In a plasma pipe cutter the turning spindle carries 60 A of cutting current, which would pit the balls of its bearings if it found a way through them. This part goes between a bearing unit and the bulkhead that carries it.
- Bearing unit: round flange 165 mm across; pilot 110 mm across and 12 mm long; four M12 bolts on a 138 mm circle, at 45 degrees to upright. The bolts are insulated from the flange separately.
- Bulkhead: 12 mm thick, bored 116 mm on the spindle's axis.
- It must centre the unit in that bore and carry 1.4 kN across the axis.
- Metal dust settles on everything.
- 80 a year.

Insulating and centring are one job here, so I make one piece: a flange under the unit and a sleeve round its pilot. Phenolic laminate insulates and is stiff enough. The load on the sleeve is 1,400 / (110 × 9) = 1.4 MPa.

The flange is 3 mm thick and 167 mm across, so it stands 1 mm past the housing all round and dust has a longer way to bridge. The sleeve fills the gap between 110 and 116 mm with a wall of about 3 mm. It is 11 mm long: it ends 1 mm inside the bulkhead's far face and 2 mm beyond the pilot's end.

Four 13.5 mm holes pass the bolts. I mill it from sheet, because a laser would char the edge and char conducts. The sleeve is cut inside and outside in one set-up, so the bearing sits on centre.

CAD program (CadQuery, mm):

```python
"""Bearing pad."""

import math
import cadquery as cq

CLEARANCE = {3: 3.4, 4: 4.5, 5: 5.5, 6: 6.6, 8: 9, 10: 11, 12: 13.5}


def circle(diameter, count, start=0):
    turns = [math.radians(start + 360 * k / count) for k in range(count)]
    return [(diameter / 2 * math.cos(a), diameter / 2 * math.sin(a)) for a in turns]


SEAT_PLAY = 0.06  # off the shaft
BULKHEAD_BORE = 116
UNIT_D = 165  # piloted flange unit UCFC 210
UNIT_SPIGOT_D = 110
UNIT_BOLTS = circle(138, 4, 45)
PAD_T = 3
PAD_SLEEVE_L = 11

pad = (
    cq.Workplane("XY")
    .circle(UNIT_D / 2 + 1)
    .extrude(-PAD_T)
    .faces(">Z")
    .workplane()
    .circle((BULKHEAD_BORE - SEAT_PLAY) / 2)
    .extrude(PAD_SLEEVE_L)
    .faces(">Z")
    .edges()
    .chamfer(0.5)
    .faces(">Z")
    .workplane()
    .hole(UNIT_SPIGOT_D)
    .pushPoints(UNIT_BOLTS)
    .hole(CLEARANCE[12])
)

result = pad
```
